- Function: mixes fuel with preheat oxygen, shapes the ring of preheat flames, and sends a 1.2 mm jet of cutting oxygen down the middle.
- Datum: the torch's lower face; up is positive.
- Torch seat: a cone of 30° included angle, 17 mm across at +10 mm. Fuel arrives in a ring from +13 to +16 mm, preheat oxygen from +20 to +23 mm, cutting oxygen above +27 mm.
- Outer shell: a flange 19.6 mm across with its top at −2.5 mm. Its bore is 12 mm down to −8, 9 mm to −23, then 6 mm to the tip at −32 mm.
- One nut pulls shell and core upward together.
- Oxygen 6 bar, fuel 0.5 bar. The mixture must stay below the fuel's pressure with the valves wide open.
- It is changed with spanners and sits in the flame's heat.
- 3,000 a year.

Three lands have to seal in one cone, so they are turned in one cut. Brass C360 allows that and also takes a 0.5 mm drill. Two grooves between the lands line up with the torch's fuel and oxygen rings.

Four 0.5 mm jets, 0.8 mm² in all, meter the preheat oxygen. They blow across the fuel groove into four 1.6 mm bores of 8 mm² together and draw the fuel along. Eight slots at the tip, about 7.5 mm² in all, make the flames. With outlets some ten times the jets' area, I estimate the mixture at 0.15 bar, under the fuel's 0.5. That is to be tested.

The jets lie at 5.1 mm radius. There they open from the oxygen groove and still keep 0.7 mm of metal to the cone.

The cutting passage is 4 mm wide down to −18 mm, then 1.2 mm to the tip. The flange stops 1 mm short of the torch's face, so the nut's whole pull goes into the cone. The tip is 5.96 mm across, which centres it in the shell.

The model, in OpenSCAD:

```openscad
// Nozzle core.

$fn = 96;
eps = 0.01;

TORCH_FOOT = 44;
TIP_Z = 12;

CONE_R = 8.5;
CONE_START = 10;
CONE_END = 28;
OXYGEN_RING = [20, 23];

function cone(z) = [CONE_R - (z - CONE_START) * tan(15), z];

function cone_groove(floor_r, z0, z1) = [cone(z0), [floor_r, z0], [floor_r, z1], cone(z1)];

JETS = 4;
JET_R = 5.1;
JET_D = 0.5;
MIXING_D = 1.6;
JET_TOP = 19;
FUEL_GROOVE = [13.5, 15.5];
NOZZLE_TIP = TIP_Z - TORCH_FOOT;
FLANGE_R = 9.8;
CORE_FLANGE = -2.5;
CORE_TOP = CONE_END - 1;
THROAT_TOP = -18;
CORE_NECK = [NOZZLE_TIP + 3, -20];
OXYGEN_GROOVE = [JET_TOP, OXYGEN_RING[1] + 1];
CORE_SHANK = cone(CONE_START + 0.5);
NOZZLE_CORE = concat(
    [
        [0.6, NOZZLE_TIP + 0.5],
        [2.98, NOZZLE_TIP + 0.5],
        [2.98, CORE_NECK[0]],
        [1.8, CORE_NECK[0]],
        [1.8, CORE_NECK[1] - 1.4],
        [3.2, CORE_NECK[1]],
        [3.2, CORE_FLANGE],
        [FLANGE_R, CORE_FLANGE],
        [FLANGE_R, -1],
        [CORE_SHANK[0], -1],
        CORE_SHANK
    ],
    cone_groove(4, FUEL_GROOVE[0], FUEL_GROOVE[1]),
    cone_groove(3.2, OXYGEN_GROOVE[0], OXYGEN_GROOVE[1]),
    [
        cone(CORE_TOP),
        [2, CORE_TOP],
        [2, THROAT_TOP],
        [0.6, THROAT_TOP - 0.85]
    ]
);
FLAMES = 8;
FLAME_SLOT_R = 2.4;
FLAME_SLOT_W = 1;
FLAME_SLOT_L = 3.2;

// A drilled hole going up from z = 0, with a pointed end.
module drill(d, depth) {
    rotate_extrude()
        polygon([[0, -eps], [d / 2, -eps], [d / 2, depth], [0, depth + d / 2 / tan(59)]]);
}

module flame_slot() {
    linear_extrude(FLAME_SLOT_L)
        hull()
            for (x = [0, 2])
                translate([FLAME_SLOT_R + x, 0])
                    circle(d = FLAME_SLOT_W);
}

module jet_holes() {
    for (k = [0 : JETS - 1])
        rotate([0, 0, 360 * k / JETS]) {
            translate([JET_R, 0, JET_TOP])
                mirror([0, 0, 1])
                    drill(JET_D, JET_TOP - FUEL_GROOVE[1] + 0.5);
            translate([JET_R, 0, CORE_FLANGE])
                drill(MIXING_D, FUEL_GROOVE[0] - CORE_FLANGE + 0.5);
        }
}

difference() {
    rotate_extrude()
        polygon(NOZZLE_CORE);
    for (k = [0 : FLAMES - 1])
        rotate([0, 0, 360 * k / FLAMES])
            translate([0, 0, NOZZLE_TIP])
                flame_slot();
    jet_holes();
}
```
